- Holds an obstacle scanner upright behind a window in a robot's nose.
- Datum: robot centre, x forward, z = 0 on the top of the base plate.
- Scanner: 130 g, 90 wide, 36 high, 30 deep. Its back lies at x 213 and its middle at z 48. Two M4 threads in the back, at y ±30.
- Base plate: M4 threads at (223, ±54). Its round front edge has a 236 mm radius.
- Gears turn behind, up to x 201.
- The scanner must come out from above, with the nose cover off.
- Load: its own weight and braking at about 2 m/s².
- 1,500 a year.

With only 130 g to carry, the bracket can be thin sheet: 2 mm aluminium, laser-cut and folded once. An angle puts the scanner's back at x 213 and needs no second fold.

The upright web is 66 mm high and ends level with the scanner's top, so it backs the whole housing. The foot points forward, under the scanner, because the gears leave only 10 mm behind the web. The low heads of the two scanner screws fit there.

The foot is 124 mm wide, wider than the scanner. Its screws at y ±54 therefore lie outside the housing, and a driver reaches them from straight above. Scanner and bracket come out together, and the scanner is unscrewed on the bench. All four holes are 4.5 mm, which leaves a little room to aim it.

The model, in build123d:

```python
"""Scanner bracket. Here z = 0 is the ground under the robot; the top of the base plate, the brief's z = 0, lies at z = 194."""

from build123d import *

def four(x, y):
    return [(x, y), (x, -y), (-x, y), (-x, -y)]


ROD_TOP = 182
TOP_PLATE_T = 6
LIFT_BASE_Z = ROD_TOP + TOP_PLATE_T
LIFT_BASE_T = 6
LIFT_FLOOR = LIFT_BASE_Z + LIFT_BASE_T
SHEET_T = 2
SCANNER_X, SCANNER_Z, SCANNER_SIZE, SCANNER_PITCH = 213, 242, (30, 90, 36), 60
SCANNER_FOOT, SCANNER_BRACKET_W = 230, 124
SCANNER_SCREWS = four(223, 54)[:2]
CLEAR = {3: 3.4, 4: 4.5, 5: 5.5, 6: 6.6, 8: 9}
X = Vector(1, 0, 0)


def seat(at, axis, across=None):
    """A place whose own z points along axis."""
    return Plane(origin=at, x_dir=across, z_dir=axis).location


def level(points, z):
    return [(x, y, z) for x, y in points]


def bent_section(points, thickness, plane):
    """The section of a bent sheet from its middle line; the inside radius is one thickness."""
    with BuildSketch(plane) as sketch:
        with BuildLine():
            FilletPolyline(points, radius=1.5 * thickness)
        trace(line_width=thickness)
    return sketch.sketch


SCANNER_HOLES = [seat((SCANNER_X - SHEET_T, side * SCANNER_PITCH / 2, SCANNER_Z), -X) for side in (1, -1)]
SCANNER_TOP = SCANNER_Z + SCANNER_SIZE[2] / 2

web, foot = SCANNER_X - SHEET_T / 2, LIFT_FLOOR + SHEET_T / 2
with BuildPart() as bracket:
    extrude(bent_section([(SCANNER_FOOT, foot), (web, foot), (web, SCANNER_TOP)], SHEET_T, Plane.XZ), SCANNER_BRACKET_W / 2, both=True)
    with Locations(*SCANNER_HOLES, *[Pos(p) for p in level(SCANNER_SCREWS, LIFT_FLOOR + SHEET_T)]):
        Hole(CLEAR[4] / 2, SHEET_T)

result = bracket.part
```
